A servo lies flat inside a drone's left wing and drives the elevon. Something must hold it between the skins. Positions are mm ahead of the hinge line / inboard along it, from the horn's station.

- Belly opening: 53 x 110, corners 4, centred at 70.5 / 42; its cover takes four 2.2 screws at 43 x 100 pitch.
- Skins: curved, about 26 apart there; both are bonded on. Two 2.2 screws come through the top at 90 / 43 and 49 / 32.
- Servo: 30 x 35 x 10, centred at 70.5 / 22.5, in a plane through the hinge that drops 4.5 degrees forward. Lugs 2 thick, screws 37 apart, fitted from below.
- Its 22 arm, at 63 / 0, hangs down and swings 25 degrees each way.
- A cable plug, centred at 70.5 / 72, must be reachable by fingers; leads arrive from inboard.
- Stall torque: 0.9 N m.
- 100 a year.

Two curved skins, a tilted servo and screws from three directions make a shape that would be slow to mill and too few to mould. It is sintered in PA12.

The body is 59 x 116 mm in plan, 3 mm larger than the opening all round, and reaches from skin to skin less 0.1 mm for glue. The overlap gives the belly skin a bonding ledge; the cover's screws go into the rim inside it.

The servo's pocket is 30.6 mm wide. A wider recess from below ends at two seats for the lugs, so the screws pull the servo upward against solid nylon. At stall the torque pulls one of them with 0.9 / 0.037 = 24 N, while the other lug presses on its seat. The arm's end is also pushed with 0.9 / 0.022 = 41 N, 22.5 mm outboard of the screws. Across each screw that puts 41 / 2 = 20 N fore and aft and 41 x 22.5 / 37 = 25 N along the hinge, together 32 N. With the pull that makes 40 N, still little for a 2.2 mm screw in a 1.7 mm pilot hole.

A slot 24 x 5 mm clears the arm: its end moves 9.3 mm each way. Inboard, a room 48 mm long and up to 49 mm wide lets fingers open the plug, and a 24 x 10 mm passage through the end wall brings in the leads.

The model, in CadQuery:

```python
"""Left servo frame, in the drone's own axes: x aft, y toward the right tip, z up, with y = 0 on the centreline.

The brief's datum, the hinge line at the horn's station, lies at x = 249.5, y = -1140.
The frame is drawn for the right wing, at y = +1140, and mirrored at the end.
"""

import math
import cadquery as cq

TOP, BELLY = 1, -1
SKIN = 0.74
GLUE = 0.1  # bond line
STATIONS = [  # y; x and z of the leading and the trailing edge; crown, belly, and the fullness of each toward the tail
    (0, -242, 400, 4, -10, 71, 64, 1.1, 2.3),
    (110, -233, 393, 5, -10, 68, 61, 1.1, 2.3),
    (220, -213, 371, 6, -10, 60, 50, 1.1, 2.3),
    (330, -190, 334, 7, -10, 49, 38, 1.2, 2.3),
    (490, -141, 267, 7, -10, 36, 31, 1.6, 2.3),
    (600, -106, 226, 5, -8.5, 29, 21, 1.6, 2.5),
    (700, -74, 213, 2, -6, 24, 14, 1.5, 2.8),
    (800, -41, 221, -1.5, -4, 21, 11, 1.5, 3),
    (900, -7, 245, -4, -3.2, 19, 9.5, 1.5, 3),
    (1000, 27, 270, -6, -3, 18.2, 9, 1.5, 3),
    (1300, 133, 345, -7.5, -3.3, 16, 7.5, 1.5, 3),
    (1400, 175, 370, -8, -3.4, 14.7, 6.6, 1.55, 3),
    (1500, 240, 395, -8, -3.5, 12, 5, 1.6, 3),
    (1600, 320, 412, -7, -3.6, 7, 3.5, 1.6, 3),
]
HINGE_INNER, HINGE_OUTER = (221, 1036), (354, 1522)
HORN_Y = 1140
FRAME_SCREWS = ((151, 1122), (194, 1122))
LINK = 63
LINK_SLOPE = 4.5
SERVO, SERVO_MIDDLE, SERVO_LUG_PITCH, SERVO_LUG_T = (30, 35, 10), (-70.5, -22.5), 37, 2
SERVO_BAY, SERVO_BAY_MIDDLE, SERVO_LEDGE, COVER_SCREW_PITCH = (53, 110), (-70.5, -42), 3, (43, 100)
SERVO_PLUG, SERVO_PLUG_ROOM = (-70.5, -72), (35, 48)
PILOT_D = 1.7  # for 2.2 tapping screws


def row_at(rows, place, level_start=False):
    """The row of a table at any place of its first column, on curves that never overshoot."""
    k = min(sum(row[0] <= place for row in rows), len(rows) - 1) - 1
    rates = [[(v - u) / (b[0] - a[0]) for u, v in zip(a, b)] for a, b in zip(rows, rows[1:])]
    slopes = [[0 if level_start else rate for rate in rates[0]],
              *([2 * p * q / (p + q) if p * q > 0 else 0 for p, q in zip(a, b)] for a, b in zip(rates, rates[1:])), rates[-1]]
    h = rows[k + 1][0] - rows[k][0]
    t = (place - rows[k][0]) / h
    return [(1 + 2 * t) * (1 - t) ** 2 * a + t * (1 - t) ** 2 * h * p + t * t * (3 - 2 * t) * b + t * t * (t - 1) * h * q
            for a, b, p, q in zip(rows[k], rows[k + 1], slopes[k], slopes[k + 1])][1:]


def station(y):
    return row_at(STATIONS, abs(y), level_start=True)


def mould(y, t, side):
    """A point of the reflexed aerofoil on the skin's inside; t squared is the share of the chord."""
    nose, tail, nose_z, tail_z, crown, belly, crown_fullness, belly_fullness = station(y)
    depth, bluntness, fullness = (crown, 2.6, crown_fullness) if side == TOP else (-belly, 1 + 1.6 * crown / belly, belly_fullness)
    s = t * t
    shape = t * (1 - s) * (bluntness * (1 - s) ** 3 + 8.25 * s * (1 - s) ** 2 + 7.8 * s * s * (1 - s) + fullness * s ** 3)
    return cq.Vector(nose + (tail - nose) * s, y, nose_z + (tail_z - nose_z) * s + depth * shape)


def normal(y, t, side):
    along = mould(y, t + 1e-4, side) - mould(y, t - 1e-4, side)
    return along.cross(mould(y + 1, t, side) - mould(y - 1, t, side)).normalized() * side


def surface(y, t, side, out=0):
    """The point at y that lies `out` outside the skin's inside."""
    n = normal(y, t, side)
    outward = cq.Vector(n.x if t < 1 else 0, 0, n.z)  # the trailing edge is trimmed upright
    return mould(y, t, side) + outward * (out / outward.dot(n))


def chord_t(x, y):
    nose, tail = station(y)[:2]
    return math.sqrt(min(max((x - nose) / (tail - nose), 0), 1))


def height(x, y, side):
    return mould(y, chord_t(x, y), side).z


def on_skin(x, y, side, out=SKIN):
    """The plane that touches the skin at x, y, facing outward."""
    n = normal(y, chord_t(x, y), side)
    return cq.Plane(cq.Vector(x, y, height(x, y, side)) + n * out, cq.Vector(1, 0, 0) - n * n.x, n)


def sections(y0, y1, first, second, t0=0, t1=1, pitch=22):
    """Loft sections of what lies between two surfaces, each given as (side, out); they stand closer toward the ends."""
    count, wires = max(math.ceil((y1 - y0) / pitch), 6), []
    for k in range(count + 1):
        y = y0 + (y1 - y0) * (0.3 * k / count + 0.35 * (1 - math.cos(math.pi * k / count)))
        a, b = (cq.Edge.makeSpline([surface(y, t0 + (t1 - t0) * i / 20, *face) for i in range(21)], parameters=list(range(21)))
                for face in (first, second))
        wires.append(cq.Wire.assembleEdges([
            a, cq.Edge.makeLine(a.endPoint(), b.endPoint()), b, cq.Edge.makeLine(b.startPoint(), a.startPoint())]))
    return wires


def patch(plan, first, second, t0=0.15, t1=0.95):
    """What lies between two surfaces, within an upright prism."""
    box = plan.val().BoundingBox()
    body = cq.Solid.makeLoft(sections(box.ymin - 3, box.ymax + 3, first, second, t0, t1))
    return cq.Workplane(obj=body).intersect(plan)


def hinge_at(y):
    return HINGE_A + HINGE_WAY * ((y - HINGE_A.y) / HINGE_WAY.y)


HINGE_A, HINGE_B = (cq.Vector(x, y, height(x, y, TOP) + SKIN) for x, y in (HINGE_INNER, HINGE_OUTER))
HINGE_WAY = (HINGE_B - HINGE_A).normalized()
HINGE_SWEEP = math.degrees(math.atan2(HINGE_WAY.x, HINGE_WAY.y))
AFT = HINGE_WAY.cross(cq.Vector(0, 0, 1)).normalized()  # level, square to the hinge
LINK_WAY = AFT * math.cos(math.radians(LINK_SLOPE)) + AFT.cross(HINGE_WAY) * math.sin(math.radians(LINK_SLOPE))
LINKAGE = cq.Plane(hinge_at(HORN_Y), LINK_WAY, LINK_WAY.cross(HINGE_WAY))  # y runs along the hinge
SERVO_BAY_PLAN = (cq.Location((hinge_at(HORN_Y).x, HORN_Y, 0), (0, 0, 1), -HINGE_SWEEP)
                  * cq.Location((*SERVO_BAY_MIDDLE, 0)))
COVER_SCREWS = [
    on_skin(*(SERVO_BAY_PLAN * cq.Location((i * COVER_SCREW_PITCH[0] / 2, j * COVER_SCREW_PITCH[1] / 2, 0))).toTuple()[0][:2], BELLY)
    for i in (-1, 1) for j in (-1, 1)]

plan = (
    cq.Workplane(cq.Plane(SERVO_BAY_PLAN))
    .rect(SERVO_BAY[0] + 2 * SERVO_LEDGE, SERVO_BAY[1] + 2 * SERVO_LEDGE)
    .extrude(120, both=True)
    .edges("|Z")
    .fillet(4 + SERVO_LEDGE)
)
right = patch(plan, (TOP, -GLUE), (BELLY, -GLUE))

linkage = cq.Workplane(LINKAGE)
servo = linkage.center(SERVO_MIDDLE[0], SERVO_MIDDLE[1] + 2.5).box(SERVO[0] + 0.6, SERVO[1] + 17, 60)
# up to the lugs' seats
lugs = linkage.workplane(offset=SERVO_LUG_T / 2).center(*SERVO_MIDDLE).rect(SERVO_LUG_PITCH + 9, 30).extrude(-20)
# the arm's swing
arm = linkage.center(-LINK, 0).rect(24, 5).extrude(-30)
# fingers reach the plug here, with the cover off
plug = linkage.center(*SERVO_PLUG).box(*SERVO_PLUG_ROOM, 60)
fingers = linkage.center(SERVO_PLUG[0], SERVO_PLUG[1] + 2).box(SERVO_BAY[0] - 4, SERVO_PLUG_ROOM[1] - 14, 60)
# the leads' way
leads = linkage.center(*SERVO_PLUG).box(24, SERVO_PLUG_ROOM[1] + 12, 10)
right = right.cut(servo).cut(lugs).cut(arm).cut(plug).cut(fingers).cut(leads)

servo_screws = (
    linkage.workplane(offset=-SERVO_LUG_T / 2)
    .center(*SERVO_MIDDLE)
    .pushPoints([(-SERVO_LUG_PITCH / 2, 0), (SERVO_LUG_PITCH / 2, 0)])
    .circle(PILOT_D / 2)
    .extrude(8)
)
right = right.cut(servo_screws)
for plane in (*COVER_SCREWS, *[on_skin(x, y, TOP) for x, y in FRAME_SCREWS]):
    right = right.cut(cq.Workplane(plane).circle(PILOT_D / 2).extrude(-8))

result = right.mirror("XZ")
```
